In a benchtop centrifuge the motor and rotor sway together on four soft rubber mounts, and this part joins the motor to them. Round the motor's axis, the mounts stand below, 15 mm across, with M4 studs at 21 mm radius on the diagonals; the motor stands above on four 8 mm spacers, held by M4 screws from below at 20 mm radius on the x and y axes. A 20×30 mm imbalance sensor must ride underneath on two standoffs at (31, ±10.5) mm with 4.2 mm press-in shanks, and an M4 earth stud at (0, −31). The motor's torque is 0.14 N m, and a forgotten tube pulls the rotor with 274 N, 67 times a second, of which the mounts should feel about 3 N; 3,000 a year are needed.

All the interfaces lie in one plane, so the part is a flat disc, laser cut from 2 mm aluminium 5052-H32 and tumbled to deburr it. Its cut edges need no coating, and the bare metal gives the earth stud good contact.

The loads are small. The motor's torque puts 0.14 / (4 × 0.021) = 1.7 N on each mount.

Eight 4.5 mm holes alternate every 45°, four for the mounts and four for the motor. That leaves 4 mm between the rubber of a mount and the head of the nearest motor screw, so the screws can be reached from below.

The sensor's two 4.2 mm holes lie furthest out, 32.7 mm from the centre, and set the disc's size: at 78 mm diameter 4.2 mm of metal remains outside them. That is enough for pressing in the standoffs: their centres lie 6.3 mm from the edge, and makers of M3 press-in standoffs ask for about 6 mm, or the edge bulges and the grip weakens. A 76 mm disc would leave only 5.3 mm. A 4 mm hole takes the earth stud. The centre has a 16 mm hole.

The part in FreeCAD (millimetres):

```python
"""Motor plate."""

import math

import FreeCAD as App
import Part
from FreeCAD import Vector


def polar(radius, count, start=0):
    angles = [math.radians(start + i * 360 / count) for i in range(count)]
    return [Vector(radius * math.cos(a), radius * math.sin(a), 0) for a in angles]


CLEAR_M4 = 4.5
SHEET = 2
CLINCH_M3 = 4.2
MOUNTS, MOTOR_HOLES = polar(21, 4, 45), polar(20, 4)
PLATE_D = 78
PLATE_STUD, SENSOR = Vector(0, -31, 0), Vector(36, 0, 0)
SENSOR_HOLES = [SENSOR + Vector(-5, y, 0) for y in (-10.5, 10.5)]


def hole(radius, position=Vector(0, 0, 0)):
    return Part.makeCylinder(radius, SHEET + 2, position - Vector(0, 0, 1))


plate = Part.makeCylinder(PLATE_D / 2, SHEET)
holes = [hole(8)]
holes += [hole(CLEAR_M4 / 2, p) for p in MOUNTS + MOTOR_HOLES]
holes.append(hole(2, PLATE_STUD))
holes += [hole(CLINCH_M3 / 2, p) for p in SENSOR_HOLES]
plate = plate.cut(holes)

result = plate
Part.show(result)
```
